Please design the link between axes 2 and 3 of a welding robot, 1,000 a year. Datum: axis 2, x towards axis 3 (610 mm, parallel), y left, z up.

Gear outputs, facing right: Ø112 at y=-64, twelve M8 on Ø86, 1,400 N m peak; at axis 3, Ø92 at y=-109, nine M8 on Ø68, 612 N m. M6 stop buffers, above and below: 106 from axis 2 at y=-36; 88 from axis 3 at y=-80, turned 20° down. Gauge thread M8 at (106,-9,0); gauge notch at (527,-68,-30). M8 hose clamps: (132,-152,0) and (486,-185,-24), the second leaning 18° towards axis 2. Conduit brackets: two M5, 14 apart, 18.5 below axis 2 and above axis 3. Wires run inside, clipped near x=215, where an M5 stud beside the clip earths the arm.

The folded forearm sweeps inboard of y=-80 from x=250 to 480. Beyond half a metre our milling only roughs; grinding is accurate.

Stiffness between the two gear seats matters most, and wires must pass inside. I choose a hollow ductile iron casting, sand cast on edge round a core, with 12 mm walls. At its waist it is 98 mm high and about 73 thick. With its crowned sides and rounded corners the section modulus is near 77 cm³, and 1,400 N m gives 18 MPa.

The beam bows outward to about y = -184, which keeps it clear of the folded forearm. Two Ø44 windows in the inner wall support the core, and the first gives access to the clip's pad.

Each gear output sits in a pocket 3 mm deep on a 14 mm floor. Outside, Ø104 and Ø86 mouths let the M8 screws in. At 732 mm the arm is too long for accurate milling, so the seats are roughed and then ground, with the middle 44 mm relieved by 0.5. The stop lugs are cast on, with thicker roots, and a wedge under the second hose clamp gives its lean.

The model, in CadQuery:

```python
"""Lower arm."""

import math
import cadquery as cq

UP, LEFT, RIGHT, FRONT = (cq.Vector(*v) for v in [(0, 0, 1), (0, 1, 0), (0, -1, 0), (1, 0, 0)])
ARM_LENGTH = 610
PITCH = {5: 0.8, 6: 1, 8: 1.25}
CLEAR = {8: 9}
DRAFT, STOCK = 1.5, 3  # of the castings
SHEET = 3
STOP2_R = 106
STOP3_R = 88
LUG_T = 16
LUG_ROOT = 28
LUG3_TURN = 20  # degrees by which the lug of axis 3 lies below the line between the axes, tucked under the elbow
GAUGE_REACH = 17
NOTCH_DEPTH = 1.5
GAUGE2_Y = -9
GAUGE3_Y = -51
ARM_BOSS_R, ARM_WAIST, ARM_WALL, ARM_EDGE, ARM_CROWN = (66, 56), 49, 12, 9, 6
ARM_ROWS = [(-80, -119, -62), (0, -132, -64), (80, -147, -73), (160, -160, -86), (240, -171, -97), (320, -180, -106),
            (400, -184, -111), (480, -181, -112), (560, -172, -110), (640, -158, -107), (720, -142, -105)]  # x, outer y, inner y
ARM_SEAT, ARM_FLOOR, ARM_MOUTH = (-64, -109), 14, (104, 86)  # at axis 2 and at axis 3
ARM_WINDOWS, ARM_WINDOW_D = (215, 420), 44
ARM_PAD, ARM_PAD_D = cq.Vector(ARM_WINDOWS[0], -149, 0), 36  # inside the arm, opposite the first window, for a clip and a bonding stud
ARM_RELIEF = 44  # in the middle of each reducer seat, which is ground because the arm is too long for the machining centre
DRESS_PADS = [(132, -152, 0), (486, -185, -24)]
DRESS_LEAN = 18
ARM_REST, ARM_REST_SIZE = (402, -183.4, 0), (40, 30)  # a cast-on rest for machining, faced off flush afterwards
ARM_SPARES = [(56, -141, -38), (563, -170, -40)]  # threads for more hose brackets
REDUCER2 = (112, 86, 12)  # carrier, out_pcd, out_count
REDUCER3 = (92, 68, 9)
SWIVEL_RISE = 16
ARM_BRACKET_FEET = [(-7, 37.5), (7, 37.5)]
DRILL_POINT = math.tan(math.radians(20))


def facing(way, at=(0, 0, 0)):
    """The plane at a point whose normal is way."""
    way = way.normalized()
    across = LEFT if abs(way.x) > 0.99 else FRONT
    return cq.Plane(at, across - way * across.dot(way), way)


def placed(body, location):
    return cq.Workplane(obj=body.val().moved(location))


def revolved(profile, plane):
    """A solid of revolution about the plane's normal, from (radius, height) points."""
    body = cq.Workplane("XZ").polyline(profile).close().revolve(360, (0, 0, 0), (0, 1, 0))
    return placed(body, cq.Location(plane))


def rod(d, low, high, plane):
    return cq.Workplane(plane).workplane(offset=low).circle(d / 2).extrude(high - low)


def boss(d, height, way, at):
    """A small cast cone whose top lies at a point."""
    return revolved([(0, -height), (d / 2 + height / 5, -height), (d / 2, -1), (d / 2 - 1, 0), (0, 0)], facing(way, at))


def drafted(sketch, height, draft=DRAFT):
    """An outline on the parting plane, drawn upwards with draft."""
    return cq.Workplane("XY").placeSketch(sketch).extrude(height, taper=draft)


def panel(width, height, radius):
    return cq.Sketch().rect(width, height).vertices().fillet(radius)


def pad(width, height, above, radius, plane):
    """The room over a flat that is milled square to y."""
    return cq.Workplane(plane).box(width, height, above, centered=(True, True, False)).edges("|Y").fillet(radius)


def tapped(d, depth, plane, above=0):
    """A thread with the pilot hole that is drilled for it."""
    pitch = PITCH[d]
    drill = round(d - pitch + 0.01, 1)
    bottom = depth + 2 * pitch
    return revolved([(0, -bottom - drill / 2 * DRILL_POINT), (drill / 2, -bottom), (drill / 2, -depth),
                     (d / 2, -depth), (d / 2, above), (0, above)], plane)


def vee(length, depth, above):
    """A groove of 90 degrees along x, with the ends that a pointed cutter leaves."""
    half = depth + above
    groove = cq.Workplane("YZ").polyline([(0, -depth), (half, above), (-half, above)]).close().extrude(length / 2, both=True)
    for x in (-length / 2, length / 2):
        groove = groove.union(revolved([(0, -depth), (half, above), (0, above)], cq.Plane((x, 0, 0), LEFT, UP)))
    return groove


ARM_ENDS = [cq.Vector(0, ARM_SEAT[0], 0), cq.Vector(ARM_LENGTH, ARM_SEAT[1], 0)]
ARM_BRACKET_SCREWS = [at + cq.Vector(x, -ARM_FLOOR, side * (y - SWIVEL_RISE - SHEET))
                      for at, side in zip(ARM_ENDS, (-1, 1)) for x, y in ARM_BRACKET_FEET]
ARM_CLIP, ARM_STUD = ARM_PAD + cq.Vector(-9, 0, 6), ARM_PAD + cq.Vector(10, 0, 7)
ARM_LUGS = [cq.Location((STOP2_R, -36, 0)),
            cq.Location((ARM_LENGTH, 0, 0), (0, 1, 0), -LUG3_TURN) * cq.Location((-STOP3_R, -80, 0))]
LUG_HALVES = (13, 10)
LUG3_AT = ARM_LUGS[1].toTuple()[0]
TRACK3 = (LUG3_AT[0], GAUGE3_Y - GAUGE_REACH, LUG3_AT[2])
TILT, LEAN = math.radians(2), math.radians(DRESS_LEAN)
ARM_DRESS = facing(cq.Vector(-math.cos(TILT) * math.sin(LEAN), -math.cos(TILT) * math.cos(LEAN), -math.sin(TILT)), DRESS_PADS[1])


def on_arc(x, r, degrees):
    turn = math.radians(degrees)
    return x + r * math.cos(turn), r * math.sin(turn)


def arm_beam(inset, edge):
    """The bowed beam with its two round ends; with an inset, the room in it."""
    big, small, waist = ARM_BOSS_R[0] - inset, ARM_BOSS_R[1] - inset, ARM_WAIST - inset
    sections = []
    for x, outer, inner in ARM_ROWS:
        a, b = outer + inset, inner - inset
        sections.append(
            cq.Workplane("YZ", origin=(x, 0, 0))
            .moveTo(a + ARM_CROWN, -70)
            .threePointArc((a, 0), (a + ARM_CROWN, 70))
            .lineTo(b - ARM_CROWN, 70)
            .threePointArc((b, 0), (b - ARM_CROWN, -70))
            .close()
            .val()
        )
    plan = (
        cq.Workplane("XZ")
        .moveTo(*on_arc(0, big, 85))
        .threePointArc((-big, 0), on_arc(0, big, 275))
        .spline([(360, -waist), on_arc(ARM_LENGTH, small, -93)],
                tangents=[on_arc(0, 1, 275 + 90), on_arc(0, 1, -93 + 90)], includeCurrent=True)
        .threePointArc((ARM_LENGTH + small, 0), on_arc(ARM_LENGTH, small, 93))
        .spline([(360, waist), on_arc(0, big, 85)],
                tangents=[on_arc(0, 1, 93 + 90), on_arc(0, 1, 85 + 90)], includeCurrent=True)
        .close()
        .extrude(200)
    )
    return (
        cq.Workplane(obj=cq.Solid.makeLoft(sections))
        .intersect(plan)
        .edges()
        .filter(lambda e: e.Length() > 90)
        .fillet(edge)
    )


# casting
arm = arm_beam(0, ARM_EDGE)
for at, r in zip(ARM_ENDS, ARM_BOSS_R):
    arm = arm.union(rod(2 * (r - 2), -26, 3 + STOCK, facing(LEFT, at)))
for lug, half in zip(ARM_LUGS, LUG_HALVES):
    for w, tip, corner, thickness, draft in ((half, 13, half - 2, LUG_T, 3), (half + 4, -15, 5, LUG_ROOT, 8)):
        outline = (
            cq.Sketch()
            .polygon([(-w, tip), (-w - 2, -54), (w + 2, -54), (w, tip), (-w, tip)])
            .vertices()
            .fillet(corner)
        )
        arm = arm.union(placed(drafted(outline, thickness / 2, draft).mirror("XY", union=True), lug))
nose = drafted(panel(14.5, 36, 4), LUG_T / 2 - 0.5, 3).mirror("XY", union=True)
arm = arm.union(nose.translate((STOP2_R - 5.5, GAUGE2_Y - 9, 0)))  # nose for the gauge of axis 2
arm = arm.union(boss(9, 12, UP, (62, -86, 64)))
x, y, z = DRESS_PADS[1]
wedge = (
    drafted(panel(26, 18, 3), 10 - z)
    .mirror("XY")
    .translate((x - 1, y, 0))
    .cut(cq.Workplane(ARM_DRESS).rect(100, 100).extrude(50))
)
arm = arm.union(wedge)  # wedge under the second hose clamp

# room inside
room = arm_beam(ARM_WALL, 5)
for at, r, d in zip(ARM_ENDS, ARM_BOSS_R, ARM_MOUTH):
    room = room.cut(rod(2 * r - 12, 0, ARM_FLOOR + STOCK, facing(RIGHT, at)))
    room = room.union(rod(d, ARM_FLOOR + STOCK, 100, facing(RIGHT, at)))
for x in ARM_WINDOWS:
    room = room.union(rod(ARM_WINDOW_D, 60, 135, facing(RIGHT, (x, 0, 0))))
room = room.cut(boss(ARM_PAD_D, 16, LEFT, ARM_PAD + LEFT * STOCK))
arm = arm.cut(room)

# machining
tools = []
for at, r, d, (carrier, out_pcd, out_count), start in zip(ARM_ENDS, ARM_BOSS_R, ARM_MOUTH, (REDUCER2, REDUCER3), (15, 0)):
    inside, outside = facing(LEFT, at), facing(RIGHT, at)
    tools += [
        rod(2 * r + 2, 3, 10, inside),
        revolved([(0, -3), (carrier / 2, -3), (carrier / 2, -0.5), (carrier / 2 + 0.5, 0), (0, 0)], facing(LEFT, at + LEFT * 3)),
        rod(ARM_RELIEF, -0.5, 0.5, inside),
        rod(d - 2, ARM_FLOOR, ARM_FLOOR + STOCK + 1, outside),
        cq.Workplane(outside).polarArray(out_pcd / 2, start, 360, out_count).circle(CLEAR[8] / 2).extrude(ARM_FLOOR + STOCK + 1),
    ]
tools += [
    pad(16, 32, 18, 6, facing(LEFT, (STOP2_R + 8, GAUGE2_Y - 8, 0))),
    pad(28, 28, 2, 6, facing(LEFT, TRACK3)),
    placed(vee(6, NOTCH_DEPTH, 0.1).rotate((0, 0, 0), (0, 0, 1), -LUG3_TURN), cq.Location(facing(LEFT, TRACK3))),
    rod(22, 0, 7, facing(RIGHT, DRESS_PADS[0])),
    pad(2 * ARM_REST_SIZE[0], 2 * ARM_REST_SIZE[1], 7, 10, facing(RIGHT, ARM_REST)),
    rod(ARM_PAD_D + 3, 0, STOCK + 1, facing(LEFT, ARM_PAD)),
]

# threads
tools += [tapped(5, 8.5, facing(RIGHT, at)) for at in ARM_BRACKET_SCREWS]
tools += [tapped(8, 13, facing(RIGHT, DRESS_PADS[0])), tapped(8, 10, ARM_DRESS)]
tools += [tapped(6, 7, facing(RIGHT, at), above=3) for at in ARM_SPARES]
tools += [tapped(5, 8.5, facing(LEFT, at)) for at in (ARM_CLIP, ARM_STUD)]
tools += [tapped(6, LUG_T + 2, cq.Plane(lug * cq.Location((0, 0, LUG_T / 2)))) for lug in ARM_LUGS]
tools += [tapped(8, 16, facing(FRONT, (STOP2_R, GAUGE2_Y, 0)))]

for tool in tools:
    arm = arm.cut(tool, clean=False)

result = arm
```
